This upright plate carries two gearmotors and the inner bearings of two axles inside a welded robot body. Seen from the motors' side, the datum is mid-length at the body's underside.

- Floor: 3 mm thick, slots 30.4 × 3.4 mm at y 0 and ±140.
- End walls: inner faces y ±232, outer ±235, slots 32.4 × 3.4 mm centred at z 28.
- Bearings: 28.575 mm, flange towards the motors, y ±187.5, z 26; 0.7 kN each.
- Motor axes: y 126.6 and -75.3, z 36, each to slide ±5 mm along y for chain tension. Four M4 screws on a 35 mm circle, at 45°. A 44.5 mm square spacer lies against the plate. The shaft's clip, 13 mm across, just enters it.
- Chain pull 458 N, motor torque 4.7 N m.
- Gussets brace the top edge at y ±101.

Water between the two plates must reach drains outside them, near y ±220. We build 200 a year.

Slots for two motors and seats for two bearings all lie in one plane, which suits a laser-cut plate. It is 3 mm 5052-H32, welded through tabs at both ends and three feet.

The top edge is at z 65. The spacer reaches z 58.3, so its upper edge is backed too.

Each motor gets two 4.5 mm slots, 24.7 mm apart, and a 14 mm slot that clears the 13 mm clip. All allow 10 mm of travel. Chain pull and torque load a screw with at most 458/4 + 4.7/(4 × 0.0175) = 182 N. At friction 0.2 that takes 0.9 kN of preload, easy for M4.

The bearing seats are 28.6 mm with a lead-in on the motors' side, and are reamed in line with the side wall's after welding. The laser cuts them at 28 mm, not at the drawn size, so that the reamer has 0.3 mm a side to true them. Notches of 4 mm radius at y ±220 let water through along the floor.

The part in build123d (millimetres):

```python
"""Rail. Seen from the motors' side, with the brief's y along x and its z along y; y = 0 is the tub's underside."""

import math
from build123d import *

WHEELBASE = 375
TYRE_D = 254
AXLE_Z = TYRE_D / 2
T = 3  # sheet
TUB_L = 470
TUB_Z = 101  # underside above the ground
INNER_Y = TUB_L / 2 - T
DRAIN_D = 4
DRAIN_Y = 220
RAIL_H = 65  # top edge above the underside
RAIL_TAB = (28, 32)  # rail through the end wall: height of its middle, length
RAIL_FEET = [(-140, 30), (0, 30), (140, 30)]  # rail through the floor: y, length
SEAT_D, SEAT_LEAD = 28.6, 0.3  # slip fit for an FR8 bearing
SEATS = [(end * WHEELBASE / 2, AXLE_Z - TUB_Z, T) for end in (-1, 1)]  # on a side wall or rail
M4_CLEAR = 4.5
MOTOR_PCD = 35
MOTOR_Z = 137
MOTOR_SLIDE = 10  # chain adjustment
SHAFT_SLOT = 14
MOTOR_ROW = MOTOR_PCD / 2 * math.cos(math.radians(45))
PITCH = 6.35
MOTOR_TEETH, AXLE_TEETH = 10, 15
SHORT_LINKS, LONG_LINKS = 32, 48  # two lengths stagger the motors


def pitch_radius(teeth):
    return PITCH / 2 / math.sin(math.pi / teeth)


def chain_layout(links):
    """Centre distance, lean of the two runs in degrees, and a run's length in pitches, for a taut chain."""
    step, centres = pitch_radius(AXLE_TEETH) - pitch_radius(MOTOR_TEETH), links * PITCH / 3
    for _ in range(20):
        lean = math.asin(step / centres)
        run = (links - MOTOR_TEETH * (0.5 - lean / math.pi) - AXLE_TEETH * (0.5 + lean / math.pi)) / 2
        centres = run * PITCH / math.cos(lean)
    return centres, math.degrees(lean), run


def motor_y(links, end):
    """Where a motor of the right side stands, measured rearward, which is against the plate's x; end is -1 at the front and 1 at the rear."""
    return end * (WHEELBASE / 2 - math.sqrt(chain_layout(links)[0] ** 2 - (MOTOR_Z - AXLE_Z) ** 2))


SIDE_DRIVES = [(SHORT_LINKS, -1), (LONG_LINKS, 1)]  # the left side is the right one turned about the upright axis

with BuildPart() as rail:
    with BuildSketch():
        with Locations((0, (T + RAIL_H) / 2)):
            Rectangle(2 * INNER_Y, RAIL_H - T)
        with Locations((0, RAIL_TAB[0])):
            Rectangle(TUB_L, RAIL_TAB[1])
        for y, length in RAIL_FEET:
            with Locations((y, T)):
                Rectangle(length, 2 * T)
        with Locations((-DRAIN_Y, T), (DRAIN_Y, T)):
            Circle(DRAIN_D, mode=Mode.SUBTRACT)
        with Locations(*[(-motor_y(*drive), MOTOR_Z - TUB_Z) for drive in SIDE_DRIVES]):
            SlotCenterToCenter(MOTOR_SLIDE, SHAFT_SLOT, mode=Mode.SUBTRACT)
            with Locations((0, -MOTOR_ROW), (0, MOTOR_ROW)):
                SlotCenterToCenter(2 * MOTOR_ROW + MOTOR_SLIDE, M4_CLEAR, mode=Mode.SUBTRACT)
    extrude(amount=T)
    with Locations(*SEATS):
        CounterSinkHole(SEAT_D / 2, SEAT_D / 2 + SEAT_LEAD, counter_sink_angle=90)

result = rail.part
```
